This is the fixed half of a finger's knuckle: the finger slides round it and locks on it. 400 a year; grit and sweat.

Knuckle centre is zero, mm; angles run from the straight finger toward its back.

- Finger: its slot has a roof at radius 16.54, sides at Y ±5.54 and lips from 13.88 down to 12.75, outside Y ±4.2. Straight, it stands on the bracket. It turns 90 degrees palmward, stops there on the palm ends of its lips, 8.8 below its middle line, and locks every 10 degrees or finer. Two pawl arms, Y 1.35 to 3.05 each side, bear at 18 degrees with 2.8 kN.
- A 1.5 thick link, with a 2 mm pin pressed into it, turns at radius 13, 6 degrees.
- The toe of a release prop runs at Y -4.4 to -3.4, down to radius 15.5, between -100 and -13 degrees. The track pushes it over at both ends: at full bend the prop then lifts the pawl, and at straight it lets the pawl drop.
- Bracket, along a line at -35 degrees: flats 11.3 either side, 7.9 between kerbs; fork slots 3 wide, floors 10.4 out, outside Y ±5.8. M2 screws at 46 and -116 degrees, Y ±2.25.
- A spring drum of 13 needs a square hold on the axis, outside Y 4.5. Its spring is of 1.1 wire: one leg cranks to the middle and swings with the finger in the link's slot; the other bears outward at Y 3.9, 10 out along the bracket's line and 3.5 from it toward the back.

Sliding in grit and 2.8 kN on small teeth call for a hard stainless steel: 420, hardened. Sweat can still pit it, so it is passivated, and must be rinsed and oiled in use. The curved shape with undercut rails is investment cast, with stock only where it is machined afterwards: rails, teeth and seat.

The rim is 16.5 mm in radius and 11 mm wide, which leaves 0.04 mm of play. Rebates up to radius 14 form the rails, and their palm ends stop the finger at 90 degrees. Nine notches at 9 degrees are 1 mm deep, in two rows that reach 0.65 mm beyond the pawl arms. Their faces lean so that load draws the pawl in. The link's slot, 1.9 mm wide, runs between the rows, and the toe gets its own channel with a floor at 15.2 mm.

Below, two soles fit between the kerbs with 0.05 mm a side, and a cross key 2.9 mm thick stands on the forks' floors, so the four screws carry little of the moment. A short arm with a 3 mm square hole holds the drum.

The part in build123d (millimetres):

```python
"""Track."""

import math
from functools import cache
from build123d import *

FLEXION = 90  # ten locked positions, on the stop at 0 and on teeth to 81; the last step trips the release
TOOTH_PITCH, POSITIONS = 9, 10
CAST_PLAY = 0.2
TRACK_R, TRACK_INNER_R, TRACK_Y, TRACK_CORNER, TRACK_EDGE = 16.5, 13.3, 5.5, 1.4, 0.5
TRACK_ENDS = (-141, 57)
RAIL_R, LIP_R, FOOT_Y = 14, 12.75, 4  # oiled rails under both edges
TOOTH_ROOT_R = 15.5
NOTCH_Y = 3.7
TOOTH_FACE = 70.5  # heading of the face, which draws the pawl in by 9 degrees; the straight finger's pawl rests on the rim
CHANNEL_R = 15.2  # floor of the prop's channel
SLOT_ENDS = (-106, 9)  # slot for the first link and the knuckle spring
DOT_D, DOT_DEPTH, DOT_Y, DOT_ANGLES = 0.9, 0.2, 2.4, range(16, 37, 4)
SCREW_ANGLES, SCREW_Y = (46, -116), 2.25
SCREW_HEAD = 3.8
SCREW_RIM = 0.3
SCREW_HOLE = 2.2
SCREW_SUNK = 0.15
COUNTERSINK_D = SCREW_HEAD + 2 * (SCREW_RIM + SCREW_SUNK)
SEAT_WAY, SEAT_PLAY = sum(SCREW_ANGLES) / 2, 0.05
LAND_V = 11.3
LAND_U = (-1, 4.2)
SOLE_Y, SOLE_U, SOLE_V = 3.9, (-1.5, 5), 12.8  # the ground sides of the soles
KEY_U = 10
KEY_V = 1.5
KEY_Y = 7.6
PAD_V = 3.5
PAD_R = 12.5
KEY_SEAT_U = 10.4  # the key's ends are ground underneath, and stand on the forks' floors
WINDOW_Y = 5.8
FIRST_PIN_D = 2
PIN_PLAY = 0.1
FIRST_HOLE = FIRST_PIN_D + PIN_PLAY
LINK_T = 1.5
SLOT_Y = LINK_T / 2 + CAST_PLAY
FIRST_LUG_R = 2.2
TRACK_PIN_R, TRACK_PIN_ANGLE = 13, 6
PAWL_ANGLE = 18
PROP_PIVOT = (21.3, -4.4)
PROP_T = 1
PROP_Y = 3.4
PROP_SWING = 22
TOE_L = 5.7
TOE_R = 0.55
CHEEK_ENDS = (-8.8, 6.1)
ARM_Y, ARM_R, SQUARE = (4.5, 5.7), (3.2, 1.5), 3
LOW = (Align.CENTER, Align.CENTER, Align.MIN)


def polar(r, angle, start=(0, 0)):
    return start[0] + r * math.cos(math.radians(angle)), start[1] + r * math.sin(math.radians(angle))


def heading(a, b):
    return math.degrees(math.atan2(b[1] - a[1], b[0] - a[0]))


def turned(point, angle, about=(0, 0)):
    return polar(math.dist(point, about), heading(about, point) + angle, about)


TRACK_PIN = polar(TRACK_PIN_R, TRACK_PIN_ANGLE)
TOOTH_ROOT = polar(TOOTH_ROOT_R, PAWL_ANGLE)
TOE = polar(TOE_L, heading(PROP_PIVOT, (0, 0)) + PROP_SWING / 2, PROP_PIVOT)
TOE_HALF_ANGLE = math.degrees(math.asin((TOE_R + 0.2) / math.hypot(*TOE)))  # the channel's ends meet the toe on its flanks
CHANNEL_ENDS = (heading((0, 0), turned(TOE, -PROP_SWING, PROP_PIVOT)) - TOE_HALF_ANGLE - FLEXION, heading((0, 0), TOE) + TOE_HALF_ANGLE)
PROP_SLOT = (-PROP_Y - PROP_T - CAST_PLAY, -PROP_Y + CAST_PLAY)
SEAT, SEAT_VIEW = Rot(0, -SEAT_WAY, 0), Rot(0, 0, SEAT_WAY)


def outline(*points):
    with BuildSketch() as sketch:
        Polygon(*points, align=None)
    return sketch.sketch


def block(x0, x1, z0, z1):
    with BuildSketch() as sketch:
        with Locations(((x0 + x1) / 2, (z0 + z1) / 2)):
            Rectangle(abs(x1 - x0), abs(z1 - z0))
    return sketch.sketch


def disc(r, at=(0, 0)):
    with BuildSketch() as sketch:
        with Locations(at):
            Circle(r)
    return sketch.sketch


def band(inner, outer, start, end):
    """A part of a ring about the origin."""
    with BuildSketch() as sketch:
        with BuildLine():
            for r in (inner, outer):
                CenterArc((0, 0), r, start, end - start)
            for angle in (start, end):
                Line(polar(inner, angle), polar(outer, angle))
        make_face()
    return sketch.sketch


def drop(a, ra, b, rb):
    """Two circles joined by their tangents."""
    way, lean = heading(a, b), math.degrees(math.acos((ra - rb) / math.dist(a, b)))
    with BuildSketch() as sketch:
        with BuildLine():
            ThreePointArc(polar(ra, way + lean, a), polar(-ra, way, a), polar(ra, way - lean, a))
            ThreePointArc(polar(rb, way + lean, b), polar(rb, way, b), polar(rb, way - lean, b))
            for angle in (way + lean, way - lean):
                Line(polar(ra, angle, a), polar(rb, angle, b))
        make_face()
    return sketch.sketch


def between(sketch, y0, y1, mode=Mode.ADD):
    """Extrudes a side view from y0 to y1."""
    extrude(Plane.XZ.offset(-y0) * sketch, amount=y1 - y0, dir=(0, 1, 0), mode=mode)


def across(sketch, y, mode=Mode.ADD):
    """Extrudes a side view to y on both sides of the middle plane."""
    between(sketch, -y, y, mode)


def on_both_sides(sketch, y0, y1, mode=Mode.ADD):
    """Extrudes a side view from y0 to y1, left and right."""
    between(sketch, -y1, -y0, mode)
    between(sketch, y0, y1, mode)


def radial(angle, r, y=0):
    """A place on the track's circle, with Z pointing outward."""
    return Rot(0, 90 - angle, 0) * Pos(0, y, r)


def screw_places(r):
    return [radial(angle, r, y) for angle in SCREW_ANGLES for y in (-SCREW_Y, SCREW_Y)]


def key_view(v):
    return block(KEY_U, PAD_R + 1, -v, v) & disc(PAD_R)


def arm_view():
    return drop((0, 0), ARM_R[0], (KEY_U + 0.5, 0), ARM_R[1])


@cache
def track_blank(stock=0):
    """Stock is left on the rails and their stops, the soles and the key."""
    sole, foot_y = LAND_V + SEAT_PLAY - stock, FOOT_Y + stock
    with BuildPart() as track:
        across(band(LAND_V - 1, TRACK_R + stock, *TRACK_ENDS), TRACK_Y + stock)
        fillet([e for e in track.edges().filter_by(GeomType.LINE) if abs(e.center().Y) > 1], TRACK_CORNER + 1.5 * stock)
        fillet(track.faces().sort_by(SortBy.AREA)[-1].edges(), TRACK_EDGE)
        # Underside, with a flat sole at each end
        across(SEAT_VIEW * ((disc(TRACK_INNER_R) & block(-9, 20, -sole, sole)) + block(-9, LAND_U[0], -LIP_R, 0)), TRACK_Y + 1, Mode.SUBTRACT)
        # Rebates under the rails; their palm ends stop the finger at full flexion
        stop = Rot(0, 0, -FLEXION) * block(0, 20, -20, CHEEK_ENDS[0] + stock)
        on_both_sides(band(LAND_V - 1, RAIL_R - stock, TRACK_ENDS[0], TRACK_ENDS[1] + 5) - stop, foot_y, TRACK_Y + 1, Mode.SUBTRACT)
        # Lug for the first link's pin, cross key with its side pads, and the arm for the spring's arbor
        across(disc(FIRST_LUG_R, TRACK_PIN), foot_y)
        on_both_sides(SEAT_VIEW * block(KEY_U, RAIL_R, -PAD_V, PAD_V), SLOT_Y, foot_y)
        on_both_sides(SEAT_VIEW * key_view(PAD_V), foot_y, WINDOW_Y - SEAT_PLAY + stock)
        on_both_sides(SEAT_VIEW * key_view(KEY_V - SEAT_PLAY + stock), foot_y, KEY_Y)
        between(SEAT_VIEW * (arm_view() - block(-SQUARE / 2, SQUARE / 2, -SQUARE / 2, SQUARE / 2)), *ARM_Y)
    return track.part


def notch_angles():
    return [-k * TOOTH_PITCH for k in range(1, POSITIONS)]


@cache
def track_room(stock=0):
    """Two rows of ratchet notches, the link's slot between them and the prop's channel; stock is left on the teeth's faces."""
    notch = Pos(TOOTH_ROOT) * Rot(0, 0, TOOTH_FACE - 90) * outline((stock, 0), (2.4, 0), (stock, 2.6))
    with BuildPart() as room:
        across(band(KEY_U - 1, TRACK_R + 1, *SLOT_ENDS) + disc(FIRST_LUG_R + 0.05, TRACK_PIN), SLOT_Y)
        for angle in notch_angles():
            on_both_sides(Rot(0, 0, angle) * notch, SLOT_Y, NOTCH_Y)
        between(band(CHANNEL_R, TRACK_R + 1, *CHANNEL_ENDS), *PROP_SLOT)
        # The pads are bevelled for the crank of the spring's leg
        bevel = outline((KEY_U - 0.5, -SLOT_Y - 2.3), (KEY_U + 2, -SLOT_Y + 0.2), (KEY_U + 2, SLOT_Y - 0.2), (KEY_U - 0.5, SLOT_Y + 2.3))
        extrude(SEAT * bevel, amount=PAD_V + 0.2, both=True)
    return room.part


def dot_places(r):
    return [radial(angle, r, y) for angle in DOT_ANGLES for y in (-DOT_Y, DOT_Y)]


with BuildPart() as track:
    add(track_blank())
    add(track_room(), mode=Mode.SUBTRACT)
    on_both_sides(SEAT_VIEW * block(*SOLE_U, -SOLE_V, SOLE_V), SOLE_Y, FOOT_Y, Mode.SUBTRACT)
    on_both_sides(SEAT_VIEW * block(0, KEY_SEAT_U, -PAD_V, PAD_V), WINDOW_Y - SEAT_PLAY, KEY_Y, Mode.SUBTRACT)
    across(disc(FIRST_HOLE / 2, TRACK_PIN), TRACK_Y, Mode.SUBTRACT)  # its groove in the rail leads the pin in
    with Locations(*screw_places(TRACK_R + 0.1)):
        CounterSinkHole(SCREW_HOLE / 2, COUNTERSINK_D / 2 + 0.1, depth=6, counter_sink_angle=90)
    with Locations(*dot_places(TRACK_R - DOT_DEPTH)):
        Cone(0, DOT_D, 2 * DOT_DEPTH, align=LOW, mode=Mode.SUBTRACT)

result = track.part
```
